The drive wheel of a curtain opener has a soft tyre round a stiff core. This is the core.

Measured from the axle's axis and the wheel's middle plane:
- Axle: 4 mm steel with one flat, 1.5 mm from the axis, running right through the wheel's room. The axle is pushed in endwise and must then sit without play.
- Tyre: 20 mm outside, 23.5 mm wide, of soft elastomer, moulded round the core afterwards. It doesn't bond to every plastic. Leave it at least 1.8 mm of thickness everywhere.
- Side walls of the wheel's room: 12.45 mm either way. They must not rub on the tyre.
- Torque up to 0.25 N m in both directions, radial load 45 N, about 100 rpm.

Production is 100,000 a year, and the price is tight.

The core must pass 0.25 N m from a small flat to a soft tyre. Moulded acetal is stiff and springy enough for a light press fit: the bore is 0.04 mm under the axle's size over about 12 mm of length. The flat then sees about 17 MPa on average. Beyond that the bore opens to 4.6 mm, so the axle enters easily.

I don't rely on a bond. Six splines, 1.8 mm wide and 0.6 mm high, turn the tyre, with about 6 N on each. A collar of 15.8 mm in the middle keeps it from walking sideways, and still leaves 2.1 mm of tyre.

A solid core would sink, so it is a 13.8 mm tube with a wall of 1.6 mm at the middle and 1.3 mm at the ends, joined to the centre by a 1.4 mm web. The centre stands 0.3 mm proud of the tyre at each end and would touch a side wall first. The mould parts at the middle, under the tyre.

The model, in build123d:

```python
"""Wheel hub."""

import functools
import math
from build123d import *

DRAFT = 1
FINE = 0.6
LEAD = 0.3  # lead-in of the axle's bore
WHEEL_W = 23.5
HUB_D, HUB_NOSE, HUB_GRIP, SPLINES, SPLINE_W, SPLINE_H = 13.8, 0.3, 7, 6, 1.8, 0.6
COLLAR_D, COLLAR_W, NOSE_D = 15.8, 1.6, 7.2  # the hub's collar keeps the tyre from walking
AXLE_D = 4
AXLE_FLAT = 1.5
HUB_FIT = -0.04


def across(axis, level):
    return {"x": Plane.YZ.offset(level), "y": Plane.XZ.offset(-level), "z": Plane.XY.offset(level)}[axis]


def draw(sketch, axis, start, end, draft=0, mode=Mode.ADD):
    """Extrudes a sketch that lies at start to end; it narrows on the way by the draft."""
    way = Vector(*(float(axis == name) for name in "xyz")) * math.copysign(1, end - start)
    return extrude(sketch, amount=abs(end - start), dir=way, taper=draft, mode=mode)


def post(axis, start, end, spots, d, draft=FINE, mode=Mode.ADD):
    """Round bosses."""
    with BuildSketch(across(axis, start)) as rounds:
        with Locations(*spots):
            Circle(d / 2)
    return draw(rounds.sketch, axis, start, end, draft, mode)


def bore(axis, start, end, spots, d, draft=0):
    """Round holes."""
    return post(axis, start, end, spots, d, draft, Mode.SUBTRACT)


def axle_section(level, play):
    """The bore that takes the axle; its flat carries the torque."""
    with BuildSketch(across("z", level)) as outline:
        Circle((AXLE_D + play) / 2)
        with Locations((AXLE_FLAT + play / 2, 0)):
            Rectangle(AXLE_D, AXLE_D, align=(Align.MIN, Align.CENTER), mode=Mode.SUBTRACT)
    return outline.sketch


def splined(level, d):
    with BuildSketch(across("z", level)) as outline:
        Circle(d / 2)
        with PolarLocations(d / 2, SPLINES):
            Rectangle(2 * SPLINE_H, SPLINE_W)
    return outline.sketch


@functools.cache
def hub_body():
    """The hub as a solid, about the middle of the wheel; its splines carry the torque, and its collar holds the tyre along the axle."""
    with BuildPart() as body:
        for way in (-1, 1):
            draw(splined(0, HUB_D), "z", 0, way * WHEEL_W / 2, FINE)
            post("z", 0, way * COLLAR_W / 2, [(0, 0)], COLLAR_D, 0)
    return body.part


with BuildPart() as hub:
    add(hub_body())
    for way in (-1, 1):
        bore("z", way * 0.7, way * WHEEL_W / 2, [(0, 0)], HUB_D - 3.2, -DRAFT)
        post("z", 0, way * (WHEEL_W / 2 + HUB_NOSE), [(0, 0)], NOSE_D, DRAFT)
        bore("z", way * HUB_GRIP, way * WHEEL_W, [(0, 0)], AXLE_D + 2 * LEAD, -FINE)
        draw(axle_section(way * HUB_GRIP, HUB_FIT + 2 * LEAD), "z", way * HUB_GRIP, way * (HUB_GRIP - 1), 20, Mode.SUBTRACT)
    draw(axle_section(-HUB_GRIP, HUB_FIT), "z", -HUB_GRIP, HUB_GRIP, mode=Mode.SUBTRACT)

result = hub.part
```
